Two 14 mm motor cables run level along the side of a robot's turning column, one above the other at 15 mm centres, and this piece holds them there. It mounts on a flat upright boss, 54 by 18 mm, with two M5 threads 35 mm apart on a level line; the middle of the cable pair lies 36.5 mm below that line and 27.5 mm out from the boss's face. The cables don't move against the column, but up to 1 kg of them is shaken at 5 g, in grinding dust; 300 pieces a year.

The cables lie lower and further out than the boss, so the piece has to step down and outward. One strip of 2 mm steel sheet does it with two folds: a 48 by 13 mm tab on the boss, a shelf that brings the outer face 20 mm out, and a leg that hangs to 57 mm below the screw line. The leg's face then lies 0.5 mm behind the cables.

Cable ties hold the pair. Their 4.5 mm holes stand 30 mm apart in height, just outside the 29 mm that both cables take up, and in two columns 12 mm apart so that the pair can't swivel.

The leg is 26 mm wide. The shaken cables pull with 50 N. Outward, 30 mm below the tab's edge, that bends the sheet at 50 × 30 / (26 × 2² / 6) = 87 MPa, well within mild steel. Laser cutting needs no tool, and powder coating keeps off rust.

CAD program (FreeCAD, mm):

```python
"""Harness bracket. The origin lies on the boss's face, midway between the screws; x runs along the screw line, y up, and z out from the boss."""

import FreeCAD as App
import Part
from FreeCAD import Vector


def grid(xs, ys):
    return [(x, y) for x in xs for y in ys]


M5_CLEARANCE = 5.5

BRACKET_SPOTS = [(-17.5, 0), (17.5, 0)]

BRACKET_THICK, BRACKET_BEND, BRACKET_WIDE, BRACKET_TAB, BRACKET_DROP, BRACKET_OUT, BRACKET_END = 2, 2, 26, (48, 13), 11, 18, 57
TIE_XS, TIE_HOLES, TIE_HOLE = (-6, 6), (-21.5, -51.5), 4.5

t, r = BRACKET_THICK, BRACKET_BEND

side = [(0, 0), (-BRACKET_DROP - t, 0), (-BRACKET_DROP - t, BRACKET_OUT), (-BRACKET_END, BRACKET_OUT), (-BRACKET_END, BRACKET_OUT + t), (-BRACKET_DROP, BRACKET_OUT + t), (-BRACKET_DROP, t), (0, t)]
profile = Part.makePolygon([Vector(-BRACKET_WIDE / 2, y, z) for y, z in side + side[:1]])
bracket = Part.Face(profile).extrude(Vector(BRACKET_WIDE, 0, 0))
for corner, radius in (((-BRACKET_DROP - t, 0), r + t), ((-BRACKET_DROP, t), r), ((-BRACKET_DROP - t, BRACKET_OUT), r), ((-BRACKET_DROP, BRACKET_OUT + t), r + t)):
    middle = Vector(0, *corner)
    bracket = bracket.makeFillet(radius, [e for e in bracket.Edges if e.CenterOfMass.distanceToPoint(middle) < 1e-4])

wide, high = BRACKET_TAB
tab = Part.makeBox(wide, high, t, Vector(-wide / 2, -high / 2, 0))
tab = tab.makeFillet(3, [e for e in tab.Edges if e.BoundBox.ZLength > t / 2])
bracket = bracket.fuse(tab).removeSplitter()

holes = [(M5_CLEARANCE, x, y) for x, y in BRACKET_SPOTS] + [(TIE_HOLE, x, y) for x, y in grid(TIE_XS, TIE_HOLES)]
for d, x, y in holes:
    bracket = bracket.cut(Part.makeCylinder(d / 2, BRACKET_OUT + t + 2, Vector(x, y, -1)))

result = bracket
Part.show(result)
```
